Each wheel of a small rail robot has its own gearmotor. Design the axle between motor and wheel. All distances run along the axis from the motor's mounting face.

- Motor shaft: 6 mm, 24 mm long, with a flat 2.5 mm from its axis from 4 mm on. A 16 mm window in the housing, centred at 23 mm, gives a tool access from the side.
- The housing leaves room from 11 mm on.
- Two 6801 bearings (12 × 21 × 5 mm, inner ring 14.9 mm outside) sit at 38 to 43 mm and 50 to 55 mm.
- The wheel's hub has a 12 mm bore from 55 to 81 mm and an M4 set screw at 65 mm. The tyre's middle is at 83 mm.
- Loads: 1 N m of torque, both ways, and 150 N radially at the tyre.
- The wheel must not work its way off.
- Damp soil is near. Twenty a year.

Damp soil and bearing seats point to stainless steel, and 303 turns well. The axle is 67 mm long. Both journals and the motor's bore are cut in one chucking, so the wheel runs true to the motor.

The journals are 12.01 mm for a light press fit. The rest of the shank is 11.97 mm, so bearings and hub slide on freely. Between the bearings stands a 14 mm collar, which touches only their 14.9 mm inner rings and sets their spacing.

The 6 mm bore takes 10 mm of the motor's shaft. An M3 set screw at 20 mm, inside the window, bears on the shaft's flat. Its hole, drilled 2.5 mm and tapped M3, goes through one wall into the bore, on the same side as the hub's flat. Without this thread nothing would hold the screw, and the axle could not take the motor's torque.

For the hub there is a flat only 5 mm wide. Its set screw stands between two shoulders, so the wheel cannot creep off even if the screw loosens a little.

Bending is greatest by the outer bearing: 150 N × 30.5 mm over 169 mm³ is 27 MPa.

The part in OpenSCAD (millimetres):

```openscad
// Wheel axle. z runs along the axis toward the wheel; its zero lies 23 mm from the motor's mounting face.

$fn = 96;

// the hub's set screw stands in a flat between two shoulders
HUB_SCREW_AT = 42;
AXLE_FLAT = 5;
AXLE_FLAT_W = 5;
BEARING_BORE = 12;
BEARING_W = 5;
BEARING_AT = [15, 27];
JOURNAL_R = (BEARING_BORE + 0.01) / 2;
SHANK_R = (BEARING_BORE - 0.03) / 2;
HOUSING_END = BEARING_AT[1] + BEARING_W;
AXLE_PROFILE = [
    [3.3, -9], [5.5, -9], [SHANK_R, -8.5],
    [SHANK_R, BEARING_AT[0] - 0.5], [JOURNAL_R, BEARING_AT[0]],
    [JOURNAL_R, BEARING_AT[0] + BEARING_W], [7, BEARING_AT[0] + BEARING_W],
    [7, BEARING_AT[1]], [JOURNAL_R, BEARING_AT[1]],
    [JOURNAL_R, HOUSING_END], [SHANK_R, HOUSING_END],
    [SHANK_R, 57.5], [5.5, 58], [0, 58],
    [0, 4], [3, 4], [3, -8.7]
];

// A block between two x, two y and two z.
module slab(xs, ys, zs) {
    translate([xs[0], ys[0], zs[0]])
        cube([xs[1] - xs[0], ys[1] - ys[0], zs[1] - zs[0]]);
}

// A closed profile of [radius, z], about z.
module turned(profile) {
    rotate_extrude() polygon(profile);
}

difference() {
    turned(AXLE_PROFILE);

    slab([AXLE_FLAT, BEARING_BORE], [-SHANK_R, SHANK_R],
         [HUB_SCREW_AT - AXLE_FLAT_W / 2, HUB_SCREW_AT + AXLE_FLAT_W / 2]);

    // For the set screw on the motor's shaft, 20 mm from the motor's face: drill 2.5, tap M3, through one wall; drawn at the thread's outside diameter
    translate([BEARING_BORE / 2, 0, -3])
        rotate([0, -90, 0])
            cylinder(d = 3, h = 4.5);
}
```
